- Holds the bearing of a bellows ring on a robot's tool shaft, one at each end. Must come off for changing the bellows.
- Shaft: 20 h7. At the upper end it has ball grooves that must not be bruised.
- The bearing sits between a circlip and a 1.5 mm shim, 28 mm across; the collar holds the shim. The shim's face is 41 mm from the lower shaft end and 11 mm from the upper.
- Tools clamp on the lowest 25 mm.
- The bellows ring, 42 mm across, stands still 1 mm beyond the collar's face while the shaft turns.
- Axial load under 10 N, from moving the bellows.
- Wiped down in a cleanroom, so no rust.
- 6,000 a year.

A set screw would bruise the ball grooves, so the collar grips all round: it is slit on one side and closed by an M4 cap screw. For a load under 10 N that is ample.

It is 11 mm high, which uses the upper end's whole length and leaves the tools 30 mm at the lower one. The outside is 40 mm.

The bore is 20.03 mm, so the open collar slides on and the 1.5 mm slit has little to close. The screw crosses the slit 15 mm from the axis. That leaves 2.7 mm of steel between its 4.5 mm hole and the bore. Its head sits in a 7.5 mm counterbore, and the thread runs right through the other half. The head's outer corner still stands up to 1.8 mm out of the collar's side and sweeps a circle of 43.6 mm; it stays clear of the bellows ring, which lies beyond the collar's face.

Steel C45 gives the thread and the bending back of the ring enough strength. The collar is turned, then slit and drilled on a mill, and nickel plated against rust.

The part in build123d (millimetres):

```python
"""Stop collar."""

import math
from build123d import *

CLEAR = {3: 3.4, 4: 4.5, 5: 5.5, 8: 9}
M4_BORE = 7.5  # counterbore for an M4 head
LEAD = 0.5  # chamfer of the bore's mouth and of the outer edges
PLAY = 0.03  # added to the shaft's diameter for the bore
SHAFT_D = 20
COLLAR_D, COLLAR_H, COLLAR_SLIT = 40, 11, 1.5
COLLAR_SCREW_X, COLLAR_SEAT_Y = 15, 7.5


def section(*points):
    """Half a section through the z axis, from (r, z) points."""
    return Face(Wire.make_polygon([(r, 0, z) for r, z in points]))


def bore(at, d, mouth_z, floor_z):
    """A machined bore with a lead-in at its mouth."""
    way = math.copysign(1, mouth_z - floor_z)
    tool = Solid.revolve(section((0, floor_z), (d / 2, floor_z), (d / 2, mouth_z - way * LEAD), (d / 2 + LEAD + 0.6, mouth_z + way * 0.6), (0, mouth_z + way * 0.6)), 360, Axis.Z)
    add(tool.translate((*at, 0)), mode=Mode.SUBTRACT)


r = COLLAR_D / 2
with BuildPart() as collar:
    revolve(section((0, 0), (r - LEAD, 0), (r, LEAD), (r, COLLAR_H - LEAD), (r - LEAD, COLLAR_H), (0, COLLAR_H)), Axis.Z)
    bore((0, 0), SHAFT_D + PLAY, COLLAR_H, -1)
    with Locations((r, 0, COLLAR_H / 2)):
        Box(2 * r, COLLAR_SLIT, 2 * COLLAR_H, mode=Mode.SUBTRACT)
    for d, y0, y1 in ((M4_BORE, COLLAR_SEAT_Y, r), (CLEAR[4], 0, r), (4, -r, 0)):
        with BuildSketch(Plane.XZ.offset(-y1)):
            with Locations((COLLAR_SCREW_X, COLLAR_H / 2)):
                Circle(d / 2)
        extrude(amount=y1 - y0, mode=Mode.SUBTRACT)

result = collar.part
```
